- Steers a small two-hulled toy boat from the bow; a child turns it by hand and it must stay put.
- Datum: stock axis at the deck's top face, z up, mm.
- It goes in from below. The deck offers a round bore of 6.3 from z -9 to 0, then a slit collar up to z 4, bore 5.7, whose jaws stand closed by 0.2 fore and aft.
- The hulls are bottles, necks to the bow. They leave a channel centred on the stock: about 79 wide abreast of it, wider ahead, and 62 from about 25 aft of it.
- Waterline about z -60.5. The boat stands on a desk at z -73.5, which the rudder must not touch.
- Loads: 0.5 mN m from the water; a 4 N sideways knock at the foot.
- Fresh water and sun.
- Needed: 30,000 a year.

The desk fixes the depth: the foot stops at z -73, which leaves 0.5 mm below it (0.3 mm once the rudder has sunk 0.2 mm onto its barbs) and about 12 mm of blade in the water. The blade is 2 mm ABS, injection moulded flat and parted in its mid-plane, with rounded edges and corners.

A 4 N knock at the foot bends the stock by 4 x 64 = 256 N mm. The stock is 6.1 mm across and solid from the shoulder to z -1.6, so the stress is 256 / 22 = 12 MPa, easy for ABS. A 9 mm shoulder bears under the deck, and a tapering root leads the load into the thin blade.

Only the top is split, by a 1.3 mm slot, so that two barbs of 0.25 mm can squeeze through the collar and hold the rudder up. The neck is 5.7 mm, and the collar's closed jaws press on it to keep the angle.

CAD program (CadQuery, mm):

```python
"""Rudder."""

import cadquery as cq

PLAY = 0.2  # on the diameter of a moulded pivot, and behind a barb
END_PLAY = 0.1
CATCH = 0.25  # by which a barb stands out from a split pin
COLLAR_H = 4
RUDDER_BOSS_DEEP = 9
RUDDER_T, RUDDER_DEEP = 2, 73
RUDDER_TOP = (-17.5, 19.5)  # leading and trailing edge
RUDDER_KNEE = (-42, -29)
RUDDER_FOOT = (-44.5, -13)
RUDDER_KNEE_R, RUDDER_FOOT_R = 12, 3.5
STOCK_D = 6.1  # in the deck's boss
STOCK_NECK_D = 5.7  # in the collar
STOCK_NECK_Z = 1
STOCK_SPLIT_W = 1.3
STOCK_SPLIT_L = 7  # from the stock's top down to the underside of the deck's plate, z -1.6
STOCK_HEAD_H, STOCK_HEAD_SLOPE = 1.2, 28
STOCK_FLANGE_D, STOCK_FLANGE_T = 9, 1.5
STOCK_ROOT_L = 11


def turned(points):
    """A solid of revolution about z, from (radius, z) corners."""
    return cq.Workplane("XZ").polyline(points).close().revolve(360, (0, 0), (0, 1))


top = -RUDDER_BOSS_DEEP - END_PLAY
head, stock, neck = COLLAR_H + PLAY, STOCK_D / 2, STOCK_NECK_D / 2
blade = (
    cq.Workplane("YZ")
    .polyline([(RUDDER_TOP[0], top), RUDDER_KNEE, (RUDDER_FOOT[0], -RUDDER_DEEP), (RUDDER_FOOT[1], -RUDDER_DEEP), (RUDDER_TOP[1], top)])
    .close()
    .extrude(RUDDER_T / 2, both=True)
    .edges("|X exc (>Z or <Z)")
    .fillet(RUDDER_KNEE_R)
    .edges("|X and (>Z or <Z)")
    .fillet(RUDDER_FOOT_R)
    .faces("|X")
    .edges()
    .fillet(RUDDER_T / 3)
)

# shoulder under the deck's boss, and a root that leads into the blade
root = turned([(0, top), (stock, top), (RUDDER_T / 3, top - STOCK_ROOT_L), (0, top - STOCK_ROOT_L)])
flange = cq.Workplane("XY", origin=(0, 0, top)).circle(STOCK_FLANGE_D / 2).extrude(-STOCK_FLANGE_T)

# The stock is solid all through the deck's boss; only above it, in the plate and the collar, is it split
pin = turned([(0, top), (stock, top), (stock, 0), (neck, STOCK_NECK_Z), (neck, head), (0, head)])
barbs = (  # barbs fore and aft, with their lead-in
    cq.Workplane("XY", origin=(0, 0, head))
    .slot2D(STOCK_NECK_D + 2 * CATCH, STOCK_NECK_D, 90)
    .extrude(STOCK_HEAD_H, taper=STOCK_HEAD_SLOPE)
)
split = (
    cq.Workplane("YZ", origin=(0, 0, head + STOCK_HEAD_H))
    .slot2D(2 * STOCK_SPLIT_L, STOCK_SPLIT_W, 90)
    .extrude(STOCK_D, both=True)
)

result = blade.union(root).union(flange).union(pin).union(barbs).cut(split)
```
